The rear of a robot's wrist is an open round neck, 56 mm outside, with a 50 mm bore 49 mm deep. Its closure must carry a motor driver board and two M12 x 1 panel sockets with 17 mm flanges. The board is 1.6 mm thick, fixed by M3 screws 19.5 mm either side of the axis, and needs 5 mm free behind it and 18 mm ahead for plugs. From the neck's mouth, radial holes for M3 screws lie 6 and 16 mm in on one side and 6 mm in on the opposite side; the pair also holds an 85 g camera's bracket. Expect rain, hosing and knocks. Output is 300 wrists a year.

Board, sockets and closure come out as one unit, so a repairer can work on them at the bench. The cap is turned from 6061 bar: a 6 mm end disc with a 24 mm spigot.

That depth works out from the bore: 24 mm of spigot, 5 mm of spacer and 1.6 mm of board leave 18.4 mm for plugs. The board's M3 threads go into the spigot's end. Its wall is 8.7 mm thick to hold them, and the 32.5 mm hollow leaves room for the sockets' backs and leads.

The O-ring groove lies near the spigot's inner end, beyond all three radial screws. Those threads are blind, so water along a screw can't get in.

The sockets stand 20 mm apart, which leaves 3 mm between their flanges. The 56 mm rim matches the neck, with a 3 mm chamfer against snagging.

The model, in CadQuery:

```python
"""Tail cap. z points backward; the spigot carries the hand's board."""

import cadquery as cq

ARM_TUBE_NECK = 56
MOTOR_D = 50
GROOVE_DEPTH = 1.15
JOINT_BOARD_HOLES = [(0, -19.5), (0, 19.5)]
TAIL_SCREWS = (6, 16)
TAIL_PLUGS = [(0, -10), (0, 10)]
PITCH = {3: 0.5}


def blind_thread(size, depth, plane, at=((0, 0),)):
    """A thread of the given depth, and its core hole three pitches deeper."""
    return (
        cq.Workplane(plane)
        .pushPoints(at)
        .circle(size / 2)
        .extrude(depth)
        .pushPoints(at)
        .circle((size - PITCH[size]) / 2)
        .extrude(depth + 3 * PITCH[size])
    )


spigot, groove = MOTOR_D / 2 - 0.05, MOTOR_D / 2 - GROOVE_DEPTH  # radii
neck = ARM_TUBE_NECK / 2

tail = (
    cq.Workplane("XZ")
    .polyline([
        (16.25, -24), (spigot - 0.5, -24), (spigot, -23.5), (spigot, -22.2),
        (groove, -22.2), (groove, -20), (spigot, -20), (spigot, 0),
        (neck, 0), (neck, 3), (neck - 3, 6), (0, 6), (0, 0), (16.25, 0),
    ])
    .close()
    .revolve(360, (0, 0, 0), (0, 1, 0))
)
tail = tail.cut(cq.Workplane("XY").pushPoints(TAIL_PLUGS).circle(6).extrude(6))
tail = tail.cut(blind_thread(3, 7, cq.Plane(origin=(0, 0, -24)), [p[::-1] for p in JOINT_BOARD_HOLES]))
for side, z in ((1, TAIL_SCREWS[0]), (1, TAIL_SCREWS[1]), (-1, TAIL_SCREWS[0])):
    inward = cq.Plane(origin=(0, side * MOTOR_D / 2, -z), xDir=(0, 0, 1), normal=(0, -side, 0))
    tail = tail.cut(blind_thread(3, 5.8, inward))

result = tail
```
